Close the far end of a linear stage's base and carry what ends there; 150 a year, dry room. Datum: the stage's centre line (x), its mounting face (h) and the base's end face.

- Base end: M4 threads at (±58, 16.5), M3 at (±75, 24), 4 mm dowels at (±73, 5) standing 5 mm proud. Only the base may touch the bed.
- Screw: axis at (12, 22). Its 626 bearing, 19 x 6 mm, starts 0.5 mm past the end face and the shaft ends at 8.7 mm. Both must be free to move outward by 0.5 mm.
- Two buffers with M3 studs at (±34, 29.25) face the carriage and push outward with 1.9 kN together in a crash.
- Past the stroke's end the carriage's sides run by the plate, outside x ±82 and down to h 20.5.
- A sheet cover lies on top, its underside at h 38.5 in the middle and falling 1.2° each way. Its lips hang outside x ±79.3 down to h 31.6. Its end folds down over the outer face and takes M3 screws at about (±41, 30.6) and (±57, 30.3).

One 11 mm plate of 6061 serves as bearing seat, buffer stop and cover mount. Outline, bearing seat and dowel holes are milled in one holding from the inner side, so the screw's line follows the dowels.

The 19 mm seat is 9.5 mm deep. That leaves 0.8 mm behind the shaft for growth and a 1.5 mm wall that keeps the end closed. One dowel hole is round. The other is a slot, 5 mm long, which takes up the error in spacing.

In a crash the plate tips about its lower edge, at h 0.5: 1.9 kN x 28.75 mm, shared by height among the four screws, loads each M3 with about 0.8 kN and each M4 with less. Their heads sink 5 mm and clamp 6 mm.

The top follows the cover. From h 28 up the sides lean in, 1 mm or more clear of the lips. The cover's threads begin 2 mm deep, so those short screws have length to stretch and stay tight. The lower edge stops 0.5 mm above the bed.

The part in FreeCAD (millimetres):

```python
"""Far end plate. x and y are the stage's x and h; z = 0 is the outer face, and z = 11 lies on the base's end face."""

import FreeCAD as App
import Part
from FreeCAD import Vector
from math import cos, radians, sin

PITCH = {2.5: 0.45, 3: 0.5, 4: 0.7, 5: 0.8, 6: 1, 12: 1.5}
CLEARANCE = {2.5: 2.9, 3: 3.4, 4: 4.5, 5: 5.5, 6: 6.6}
COUNTERBORE = {2.5: 5, 3: 6, 4: 8, 5: 10, 6: 11}
RUN_OUT = 2.5  # pitches drilled past a blind thread
LEAD_IN = 0.5
DOWEL_SLIP = 0.02
AXIS_X, AXIS_H = 12, 22
SIDES = (-1, 1)
RAIL_SEAT = 11
BLOCK_H = 16
END_M4, END_M3 = [(s * 58, 16.5) for s in SIDES], [(s * 75, 24) for s in SIDES]
END_DOWELS = [(s * 73, 5) for s in SIDES]
DOWEL_SLOT, DOWEL_SLOT_DEPTH = (5, 4 + DOWEL_SLIP), 6  # takes up the error in the dowels' spacing
END_TAP = 7.5
END_GRIP = 6
COVER_T = 1.5
COVER_RIDGE = 40
COVER_SLOPE = 1.2
TAB_HOLES = (41, 57)
TAB_DROP = 8.5
TAB_RELIEF = 2  # the threads begin this deep, so that the tabs' screws have length to stretch and stay tight
SADDLE_H = RAIL_SEAT + BLOCK_H
SADDLE_T = 8.5
KEEL_DEPTH = 4
FAR_PLATE_T = 11
PLATE_RELIEF = 0.5  # the lower edge stays clear of the bed
FAR_PLATE_W, FAR_CORNER, FAR_CORNER_H, FAR_EDGE = 159, 3, 28, 1  # its corners clear the cover's lips
FAR_BEARING = (6, 19, 6)
FAR_SEAT_DEPTH = 9.5
BUFFERS = [(s * 34, SADDLE_H + (SADDLE_T - KEEL_DEPTH) / 2) for s in SIDES]  # on the plate's inner face


def top(z, points):
    return [(Vector(x, y, z), Vector(0, 0, -1)) for x, y in points]


def under(z, points):
    return [(Vector(x, y, z), Vector(0, 0, 1)) for x, y in points]


def roof(way, along, below):
    """x and height of a place that lies along one slope of the cover, below its outer face."""
    a = radians(COVER_SLOPE)
    return way * (along * cos(a) - below * sin(a)), COVER_RIDGE - along * sin(a) - below * cos(a)


TAB_SCREWS = [roof(s, u, TAB_DROP) for s in SIDES for u in TAB_HOLES]


def drilled(shape, places, d, depth):
    return shape.cut([Part.makeCylinder(d / 2, depth, point, way) for point, way in places])


def tapped(shape, places, d, depth, blind=True):
    shape = drilled(shape, places, d, depth)
    if blind:
        shape = drilled(shape, places, d - PITCH[d], depth + RUN_OUT * PITCH[d])
    return shape


def counterbored(shape, places, d, sink, depth):
    shape = drilled(shape, places, CLEARANCE[d], depth)
    return drilled(shape, places, COUNTERBORE[d], sink)


def seat(shape, places, d, depth):
    """A bore with its lead-in."""
    shape = drilled(shape, places, d, depth)
    return shape.cut([Part.makeCone(d / 2 + LEAD_IN, d / 2, LEAD_IN, point, way) for point, way in places])


def symmetric(half):
    """The corners of an outline, from those of its right half."""
    return half + [(-x, y) for x, y in reversed(half) if x]


def dowel_slot(z):
    x, y = END_DOWELS[0]
    length, width = DOWEL_SLOT
    r = width / 2
    a = length / 2 - r
    p1, p2 = Vector(x - a, y - r, z), Vector(x + a, y - r, z)
    p3, p4 = Vector(x + a, y + r, z), Vector(x - a, y + r, z)
    return Part.Face(Part.Wire([
        Part.LineSegment(p1, p2).toShape(),
        Part.Arc(p2, Vector(x + a + r, y, z), p3).toShape(),
        Part.LineSegment(p3, p4).toShape(),
        Part.Arc(p4, Vector(x - a - r, y, z), p1).toShape(),
    ]))


def far_plate_outline():
    x, eaves = roof(1, FAR_PLATE_W / 2 - FAR_CORNER, COVER_T)
    corners = symmetric([(FAR_PLATE_W / 2, PLATE_RELIEF), (FAR_PLATE_W / 2, FAR_CORNER_H), (x, eaves), (0, COVER_RIDGE - COVER_T)])
    return Part.Face(Part.makePolygon([Vector(x, y, 0) for x, y in corners + corners[:1]]))


t, sink = FAR_PLATE_T, FAR_PLATE_T - END_GRIP
plate = far_plate_outline().extrude(Vector(0, 0, t))
plate = plate.makeChamfer(FAR_EDGE, [e for e in plate.Edges if abs(e.BoundBox.ZMax) < 0.01])
plate = seat(plate, top(t, [(AXIS_X, AXIS_H)]), FAR_BEARING[1], FAR_SEAT_DEPTH)
plate = drilled(plate, top(t, END_DOWELS), 4 + DOWEL_SLIP, t)
plate = plate.cut(dowel_slot(t).extrude(Vector(0, 0, -DOWEL_SLOT_DEPTH)))
plate = counterbored(plate, under(0, END_M4), 4, sink, t)
plate = counterbored(plate, under(0, END_M3), 3, sink, t)
plate = tapped(plate, top(t, BUFFERS), 3, t, blind=False)
plate = tapped(plate, under(0, TAB_SCREWS), 3, END_TAP)
plate = drilled(plate, under(0, TAB_SCREWS), CLEARANCE[3], TAB_RELIEF)

result = plate
Part.show(result)
```
